A 0.7 kg quadcopter lands on four of these, one under each arm, on grass, gravel or concrete. That makes 8,000 a year, plus spares.

The arm's underside is flat and 19 mm wide between its eased edges. Measured along the arm from the middle of the aircraft, a clamping plate covers it as far as 36.5 mm, and the motor's seat begins at 94.5 mm. The part has to go between the two. The screw heads on the clamping plate hang 3.65 mm below the arm and must stay off flat ground. Pilots replace worn ones themselves, without tools.

Foam cushions the landing, and an adhesive back lets a pilot peel off a worn pad and press on a new one. The pads are die-cut from 10 mm sheet, so the thickness needs no machining.

At 10 mm thick, the pad leaves 6.35 mm under the screw heads before it is squeezed. The aircraft weighs 6.9 N, or 1.7 N on each pad. Over 354 mm² that is about 5 kPa. How far a hard landing squeezes the foam is to be tested.

The pad is 30 mm long and 13 mm wide. That leaves 3 mm of flat arm on each side as room for sticking it on by eye, and it fits easily into the 58 mm between clamp and motor seat. The ends are full half-rounds, so there is no corner to catch in grass and start peeling.

The model, in CadQuery:

```python
"""Landing pad. The origin is in the middle of its ground face, not of the aircraft; x runs along the arm, z up to it."""

import cadquery as cq

FOOT_T = 10
FOOT_L, FOOT_W = 30, 13

foot = cq.Workplane("XY").slot2D(FOOT_L, FOOT_W).extrude(FOOT_T)

result = foot
```
